This shaft takes the slow end of a worm reducer out to a pinion. Measure along it from the carriage's centre plane, right positive.

It runs in two plain bushes of 8 mm bore, from −46 to −38 and from 13 to 21, flanges outward. A worm wheel with an 8 mm bore sits between them, its teeth centred at −21 on a pitch radius of 12.5 mm, its hub pinned by a 3 mm pin at −12. The pinion's 8 mm bore runs from 22 to 40, with a 3 mm pin at 36 parallel to the first. Its teeth mesh at 27, on a pitch radius of 12 mm.

Torque is 0.75 N m rated and 2 N m peak, at under 10 rpm, in grease. The shaft is pushed in from the left with the worm wheel already in the case, and must not pass through to the right. We need 600 a year.

At 2 N m the pinion's teeth push with 2,000 / 12 / cos 20° = 177 N, 10 mm outside the right bush's middle: 1,770 N mm. The worm wheel pushes with 170 N between the bushes: 170 × 21 × 38 / 59 = 2,300 N mm. Together they stay under 3,000 N mm anywhere. At a pin hole, where about 18 mm³ of section modulus is left, that is 170 MPa. Plain C45 carries it, so the 8 mm bores set the diameter.

The shaft is turned on a centre. One diameter, 0.05 mm under the bores, runs from the left bush to the end, so wheel, bushes and pinion all pass over it from the same side.

A head 14 mm across and 2.9 mm thick stands 0.1 mm outside the left bush's flange and stops the shaft from moving right. The pinion's inner face stops it the other way after 1 mm.

Two 3 mm cross holes at −12 and 36 take the hub pins. They are drilled in the same direction, so one setting serves both. The right end is chamfered 0.4 mm to enter the bores.

The part in build123d (millimetres):

```python
"""Output shaft."""

import math
from collections import namedtuple
from build123d import *

X = Vector(1, 0, 0)
Z = Vector(0, 0, 1)
RUN = 0.05
LEAD, SHOULDER = 0.4, 0.42  # lead-in chamfer of bores and shaft ends, and the least face that it leaves on a step
POINT = 0.3  # length of a 118 degree drill point, in diameters
COARSE = {2.5: 0.45, 3: 0.5, 4: 0.7, 5: 0.8, 6: 1, 8: 1.25, 10: 1.5}
Hole = namedtuple("Hole", "kind d at along depth pitch", defaults=(0,))
Turned = namedtuple("Turned", "outline grooves threads bores holes knurls", defaults=((),) * 5)
Gear = namedtuple("Gear", "module teeth z0 z1 shift helix", defaults=(0, 0))
Worm = namedtuple("Worm", "module pitch_d z0 z1")


def hole(kind, d, at, along, depth, pitch=0):
    return Hole(kind, d, Vector(at), Vector(along).normalized(), depth, pitch or (COARSE[d] if kind == "tap" else 0))


def cross_hole(d, z, across, way=X):
    """A pin's hole right through a hub or shaft."""
    return hole("drill", d, Z * z + way * (across / 2), -way, across + 0.5)


def stepped(z, *steps, edge=LEAD):
    """The outline of a shaft from z up through steps (d, to), with every outer edge chamfered; a press seat starts with a taper."""
    points = []
    for k, (d, end) in enumerate(steps):
        below, above = steps[k - 1][0] if k else 0, steps[k + 1][0] if k + 1 < len(steps) else 0
        low, high = [min(edge, step - SHOULDER * (step > SHOULDER)) for step in ((d - below) / 2, (d - above) / 2)]
        points += [(d - 2 * low, z), (d, z + (low if low > 0.1 else 1))] if low > 0 else [(d, z)]
        points += [(d, end - (high if high > 0.1 else 1)), (d - 2 * high, end)] if high > 0 else [(d, end)]
        z = end
    return [p for p, q in zip(points, [None] + points) if q is None or math.dist(p, q) > 1e-6]


WORM_1 = Worm(1, 13, -8, 8)
lead_angle = lambda worm: math.degrees(math.asin(worm.module / worm.pitch_d))
pitch_r = lambda gear: gear.module * (gear.teeth / math.cos(math.radians(gear.helix)) / 2 + gear.shift)
FIBRE_TEETH = Gear(WORM_1.module, 29, -3, 3, 0, lead_angle(WORM_1))
UPRIGHT_X = -round(pitch_r(FIBRE_TEETH) + WORM_1.pitch_d / 2, 2)
OUTPUT_D = 8
CASE_SEAT_X = (-44, 19)
PINION_X = 22


def pilot(h):
    """Diameter and depth of the drill that goes before a tap or reamer."""
    if h.kind == "tap":
        return math.floor((h.d - h.pitch) * 10 + 0.51) / 10, h.depth + 2 * h.pitch
    return round(h.d - (0.2 if h.d < 13.1 else 0.5), 1), h.depth + 1


def spin(points, plane=Plane.XY, mode=Mode.ADD):
    """Revolves a closed half section (d, z) or (d, z, radius) about the plane's normal."""
    with BuildSketch(Plane(plane.origin, plane.x_dir, -plane.y_dir)) as section:
        with BuildLine():
            for a, b in zip(points, points[1:] + points[:1]):
                ends = (a[0] / 2, a[1]), (b[0] / 2, b[1])
                if math.dist(*ends) > 1e-6:
                    RadiusArc(*ends, -b[2]) if len(b) > 2 else Line(*ends)
        make_face()
    revolve(section.sketch, Axis(plane.origin, plane.z_dir), mode=mode)


def drill(holes):
    for h in holes:
        if h.kind == "seat":
            wall = [(0, -h.depth), (h.d, -h.depth), (h.d, 0), (0, 0)]
        elif h.kind == "sink":
            wall = [(0, 0), (h.d, 0), (0, h.d / 2)]
        elif h.kind in ("drill", "flat"):
            wall = [(0, -1), (h.d, -1), (h.d, h.depth), (0, h.depth + POINT * h.d * (h.kind == "drill"))]
        else:
            d, depth = pilot(h)
            mouth = [(0, -1), (h.d + 2 * LEAD, -1), (h.d + 2 * LEAD, 0), (h.d, LEAD)] if h.kind == "ream" else [(0, -1), (h.d, -1)]
            wall = [*mouth, (h.d, h.depth), (d, h.depth), (d, depth), (0, depth + POINT * d)]
        spin(wall, Plane(h.at, z_dir=h.along), Mode.SUBTRACT)


def turn(piece, mode=Mode.ADD):
    spin([(0, piece.outline[0][1]), *piece.outline, (0, piece.outline[-1][1])], mode=mode)
    for d, start, end in piece.grooves:
        spin([(d, start), (200, start), (200, end), (d, end)], mode=Mode.SUBTRACT)
    for wall in piece.bores:
        spin([(0, wall[0][1]), *wall, (0, wall[-1][1])], mode=Mode.SUBTRACT)
    drill(piece.holes)


OUTPUT_SHAFT = Turned(stepped(CASE_SEAT_X[0] - 5, (14, CASE_SEAT_X[0] - 2.1), (OUTPUT_D - RUN, PINION_X + 18)), holes=[cross_hole(3, UPRIGHT_X + 9, 8), cross_hole(3, PINION_X + 14, 8)])
piece = OUTPUT_SHAFT

with BuildPart() as part:
    turn(piece)

result = part.part
```
